We need the piece that holds two swinging blades on top of a small outrunner motor. Four go on each quadcopter, 400,000 a year.

Take the top of the motor can and the shaft's axis as datum. The shaft is 1.46 mm in diameter and stands 2 mm proud. The can has two M1.6 threads, 5.2 mm either side of the axis; the screws have 3.2 mm heads, 0.5 mm high. Each blade has an eye 1.3 mm thick with a 3.6 mm bore, and must swing freely about one of those threads, right next to the can.

At 11,000 rpm each blade pulls outward with about 18 N. When the drone is folded, the body's floor passes 3.1 mm above the can over one of the pivots, so hub and screw head must stay under it there. Expect crashes into furniture.

Two loose bushes would do for the pivots, but then nothing would centre the propeller or tie the pivots together. I make one bridge in PA6, moulded, because nylon takes crashes.

The bridge is 0.9 mm thick and starts 1.5 mm above the can. Under it stand two sleeves of 3.4 mm. They rest on the can, so tightening the screws clamps the sleeves and never the blades, which keep 0.2 mm of end play and 0.2 mm on the diameter. The pull of 18 N on 3.4 x 1.3 mm is 4 MPa of bearing pressure.

A middle boss with a 1.62 mm blind bore, 2.5 mm deep, centres the hub on the shaft. Over the pivots the bridge ends at 2.4 mm, and with the screw head at 2.9, under the 3.1 allowed. The knob above the boss stands 3.6 mm high, on the axis only.

CAD program (build123d, mm):

```python
"""Propeller hub. A bridge with two sleeves on which the blades swing, centred on the shaft by its middle boss."""

import math
from build123d import *

ADD = Mode.ADD
CUT = Mode.SUBTRACT
DRAFT = 0.8
SIDES = (-1, 1)


def lean(height, draft=DRAFT):
    return abs(height) * math.tan(math.radians(draft))


SHAFT_D = 1.5
PIVOT_R = 5.2
SLEEVE_D = 3.4
HUB_Z0 = 1.5
HUB_Z1 = 2.4
KNOB_D, KNOB_H = 3.4, 3.6


def box(x0, x1, y0, y1, r=0):
    return [(x0, y0, r), (x1, y0, r), (x1, y1, r), (x0, y1, r)]


def inset(points, by):
    """An outline of corners (x, y) or (x, y, radius), moved inward."""
    spots = [Vector(*p[:2]) for p in points]
    way = math.copysign(1, sum(a.cross(b).Z for a, b in zip(spots, spots[1:] + spots[:1])))
    out = []
    for k, p in enumerate(spots):
        u, v = (p - spots[k - 1]).normalized(), (spots[(k + 1) % len(spots)] - p).normalized()
        q = p + Vector(-u.Y - v.Y, u.X + v.X) * (way * by / (1 + u.dot(v)))
        r = points[k][2] if len(points[k]) > 2 else 0
        out.append((q.X, q.Y, r and max(r - by * math.copysign(1, way * u.cross(v).Z), 0.1)))
    return out


def sketch(points, plane):
    with BuildSketch(plane) as s:
        with BuildLine():
            Polyline(*[p[:2] for p in points], close=True)
        make_face()
        for p in points:
            if len(p) > 2 and p[2]:
                fillet(s.vertices().sort_by_distance(p[:2])[0], p[2])
    return s.sketch


def pad(points, z0, z1, draft=DRAFT, mode=ADD, on=Plane.XY):
    """The outline at z0, drawn to z1 and narrowing on the way."""
    if draft:
        return loft([sketch(points, on.offset(z0)), sketch(inset(points, math.copysign(lean(z1 - z0, draft), draft)), on.offset(z1))], ruled=True, mode=mode)
    return extrude(sketch(points, on.offset(z0)), z1 - z0, dir=on.z_dir, mode=mode)


def peg(at, d, z0, z1, draft=DRAFT, mode=ADD, on=Plane.XY, tip=None):
    """A round of diameter d at z0, narrowing toward z1."""
    tip = d - 2 * lean(z1 - z0, draft) if tip is None else tip
    plane = Plane(on.from_local_coords((*at, z0)), x_dir=on.x_dir, z_dir=on.z_dir * math.copysign(1, z1 - z0))
    return add(Solid.make_cylinder(d / 2, abs(z1 - z0), plane) if tip == d else Solid.make_cone(d / 2, tip / 2, abs(z1 - z0), plane), mode=mode)


with BuildPart() as hub:
    pad(box(-2.6, 2.6, -PIVOT_R - 2.6, PIVOT_R + 2.6, 2.5), HUB_Z0, HUB_Z1, 0)
    peg((0, 0), KNOB_D, HUB_Z1, KNOB_H, 3)
    chamfer(hub.edges().group_by(Axis.Z)[-1], 0.5)
    for y in (-PIVOT_R, 0, PIVOT_R):
        peg((0, y), SLEEVE_D, HUB_Z0, 0, 0)
    for s in SIDES:
        peg((0, s * PIVOT_R), 1.8, 0, HUB_Z1, 0, CUT)
    peg((0, 0), SHAFT_D + 0.12, 0, KNOB_H - 1.1, 0, CUT)

result = hub.part
```
